This bush guides the top of a dial indicator's spindle, takes both end stops and carries a dust cap. Heights are from the frame's outer seat face, outward positive.

- Frame: zinc, 7 mm bore from −5.8 to 0, in a 10 mm spot face.
- Spindle: 4.79 mm, 0.01 mm of play, running dry.
- Outward stop: a 5.6 mm screw head lands on the bush's outer end at +7.9.
- Inward stop: a 2 mm cross pin in the spindle meets the inner end at −6.8, with up to 100 N outward.
- Cap: plastic, M8 x 0.75, tapped 5.6 mm deep, put on by hand. It encloses about 0.4 cm³ of air, into which the spindle pushes 0.19 cm³. This must add almost nothing to a measuring force of about 1 N.
- 200,000 a year.

Phosphor bronze, turned in one chucking so that bore and seat share an axis. The seat is 7.02 mm, a light press into the frame with retaining compound; 100 N on its 5.8 mm of length is only 0.8 MPa. A 9.5 mm flange, 0.8 mm thick, sets the depth and gives the cap a face to tighten on.

Pressing closes the bore, so only the outer 6 mm is honed to the spindle. The rest is relieved to 5 mm, which runs 1.9 mm beyond the seat face.

A closed cap would act as an air spring of about 1.5 N. A groove 1 mm wide and 0.15 mm deep, broached along the whole bore before honing, lets the air into the case.

The M8 thread has a 1.2 mm relief at the flange and a lead-in at its outer end.

The model, in FreeCAD:

```python
"""Upper bush.

z runs outward along the spindle from the dial's centre; the frame's outer seat face is at z = SEAT_OUT."""

import FreeCAD as App
import Part
from FreeCAD import Vector

PRESS = 0.02
EDGE = 0.2
LEAD = 0.4
SPINDLE_D = 4.8
SPINDLE_TOP = 34.2
RELIEF_L = 1.2
SEAT_D = 7
SEAT_OUT = 26.3
BUSH_END = 19.5
BUSH_RELIEF_D = 5
BUSH_LAND = 6
FLANGE_D = 9.5
FLANGE_T = 0.8
VENT_W, VENT_R = 1, 2.55
CAP_THREAD = 8
CAP_THREAD_L = 5
BUSH_NECK_D = 6.8
CAP_FOOT = SEAT_OUT + FLANGE_T

CAP_THREAD_SPAN = (CAP_FOOT + RELIEF_L, CAP_FOOT + CAP_THREAD_L)
SEAT_R = (SEAT_D + PRESS) / 2
NECK_R = BUSH_NECK_D / 2

# Half section as (radius, z)
UPPER_BUSH = [
    (0, BUSH_END),
    (SEAT_R - EDGE, BUSH_END),
    (SEAT_R, BUSH_END + EDGE),
    (SEAT_R, SEAT_OUT),
    (FLANGE_D / 2, SEAT_OUT),
    (FLANGE_D / 2, CAP_FOOT),
    (NECK_R, CAP_FOOT),
    (NECK_R, CAP_THREAD_SPAN[0]),
    (CAP_THREAD / 2, CAP_THREAD_SPAN[0]),
    (CAP_THREAD / 2, CAP_THREAD_SPAN[1] - LEAD),  # the thread's lead-in
    (NECK_R, CAP_THREAD_SPAN[1]),
    (NECK_R, SPINDLE_TOP - EDGE),
    (NECK_R - EDGE, SPINDLE_TOP),
    (0, SPINDLE_TOP),
]

section = Part.makePolygon([Vector(r, 0, z) for r, z in UPPER_BUSH + UPPER_BUSH[:1]])
bush = Part.Face(section).revolve(Vector(0, 0, 0), Vector(0, 0, 1), 360)
bore = Part.makeCylinder(SPINDLE_D / 2, SPINDLE_TOP - BUSH_END, Vector(0, 0, BUSH_END))

# The bore is relieved as far as the press fit closes it, to beyond the flange
relief = Part.makeCylinder(
    BUSH_RELIEF_D / 2, SPINDLE_TOP - BUSH_LAND - BUSH_END, Vector(0, 0, BUSH_END)
)

# A groove along the bore vents the cap into the case as the spindle moves
vent = Part.makeBox(
    VENT_R, VENT_W, SPINDLE_TOP - BUSH_END, Vector(0, -VENT_W / 2, BUSH_END)
)

result = bush.cut(bore).cut(relief).cut(vent)
Part.show(result)
```
